We need the bed of a small motorised slide, 2,000 a year. It bolts to flat machine beds whose hole positions vary.

Datum: middle of the underside at the motor end.
- Outer plates close both ends, 310 mm apart. Each has four M5 screws at x = ±10 and ±30, 10 mm up, reaching 11.5 mm in.
- A bearing plate, 80 × 15 mm, stands 20 mm up, centred 35.5 mm from the motor end. It has M5 threads at x = ±30, and 5 mm dowels at x = ±20 that stand 6 mm out below it.
- That plate brings 1,000 N along the bed, either way, 20 mm above its foot.
- The moving table passes 24 mm above the underside.

Nothing may project below the underside. Width is limited to 90 mm. Indoor use, with engraving dust.

Bolt positions that vary call for slots along the whole length, so an extruded profile does most of the work. I take 80 × 20 mm in 6063-T6, saw it to 310 mm and mill the ends square. Ten T-slots, 6.2 mm wide, run along it: four above, four below and one in each side.

The profile's four core holes already lie at x = ±10 and ±30. Tapped M5, 14 mm deep at both ends, they take the outer plates' screws.

The bearing plate is screwed from below through the two outer slots. The slot floor is too narrow to seat an M5 head around its hole, so a 9 mm counterbore widens it. The head then lies inside the slot, clear of the machine bed.

The dowel holes are 5.02 mm, a sliding fit. They pass through the 1.8 mm top wall between slots, where 500 N a dowel gives 500 / (5 × 1.8) = 56 MPa. Clear anodising protects the surface.

The part in CadQuery (millimetres):

```python
"""Base.

z runs along the bed from the motor end, and y upward. The origin lies at mid-height of the profile, 10 mm above the brief's datum.
"""

import math
import cadquery as cq

WIDTH = 80  # base and plates
SPAN = 267  # from the outer plate at the far end to the bearing plate
COUPLING_GAP = 28  # from the bearing plate to the outer plate at the motor end
PITCH = {2.5: 0.45, 3: 0.5, 4: 0.7, 5: 0.8}
CLEARANCE = {3: 3.4, 4: 4.5, 5: 5.5}
BEARING_PLATE_T = 15
PLATE_SCREW = 5
DOWEL_SLIP_D = 5.02
FOOT_SCREW = 5
FOOT_CBORE_D = 9
CELL = 20
BASE_L = SPAN + BEARING_PLATE_T + COUPLING_GAP
BASE_CORNER, BASE_FILLET = 1.5, 0.4
BASE_WALL = 1.8  # lips, webs and walls
SLOT_W, SLOT_MOUTH = 6.2, 0.5
SLOT_ROOM, SLOT_DEPTH = 11, 6.1
CORE_TAP_DEPTH = 14
CELLS_X = [(k - 1.5) * CELL for k in range(4)]
FOOT_X = [CELLS_X[0], CELLS_X[-1]]
DOWEL_X = [-CELL, CELL]
FOOT_Z = COUPLING_GAP + BEARING_PLATE_T / 2  # from the base's motor end


def tap_drill(d):
    return d - PITCH[d]


def base_section():
    """The profile: ten T-slots, four core holes and three hollows."""
    face, core = CELL / 2, CELL / 2 - SLOT_DEPTH
    lip, web = face - BASE_WALL, BASE_WALL / math.sqrt(2)
    slot = [(SLOT_W / 2 + SLOT_MOUTH, face), (SLOT_W / 2, face - SLOT_MOUTH), (SLOT_W / 2, lip),
            (SLOT_ROOM / 2, lip), (SLOT_ROOM / 2, SLOT_ROOM / 2 + web), (core - web, core)]
    slot = [(-x, y) for x, y in slot] + slot[::-1]
    neck = face - SLOT_ROOM / 2 - BASE_WALL
    hollow = [(face - core, core - web), (neck, face - neck - web), (neck, lip)]
    hollow += [(-x, y) for x, y in hollow[::-1]]
    hollow += [(-x, -y) for x, y in hollow]
    places = [(x, turn) for x in CELLS_X for turn in (0, 180)] + [(CELLS_X[0], 90), (CELLS_X[-1], -90)]
    corners = "(<X or >X) and (<Y or >Y)"
    return (
        cq.Sketch()
        .rect(WIDTH, CELL)
        .push([cq.Location((x, 0, 0), (0, 0, 1), turn) for x, turn in places])
        .polygon(slot + slot[:1], mode="s")
        .reset()
        .push([(k * CELL, 0) for k in (-1, 0, 1)])
        .polygon(hollow + hollow[:1], mode="s")
        .reset()
        .vertices(f"not ({corners})")
        .fillet(BASE_FILLET)
        .reset()
        .vertices(corners)
        .fillet(BASE_CORNER)
        .reset()
        .push([(x, 0) for x in CELLS_X])
        .circle(tap_drill(PLATE_SCREW) / 2, mode="s")
        .reset()
    )


base = cq.Workplane("XY").placeSketch(base_section()).extrude(BASE_L)

# core holes, tapped at both ends
for end in (">Z", "<Z"):
    base = (
        base.faces(end)
        .workplane(origin=(0, 0, 0))
        .pushPoints([(x, 0) for x in CELLS_X])
        .hole(PLATE_SCREW, CORE_TAP_DEPTH)
    )

base = (
    base.copyWorkplane(cq.Workplane("XZ", origin=(0, -CELL / 2, 0)))
    # for the bearing plate's screws
    .pushPoints([(x, FOOT_Z) for x in FOOT_X])
    .cboreHole(CLEARANCE[FOOT_SCREW], FOOT_CBORE_D, SLOT_DEPTH)
    # for its dowels, through both walls
    .pushPoints([(x, FOOT_Z) for x in DOWEL_X])
    .hole(DOWEL_SLIP_D)
)

result = base
```
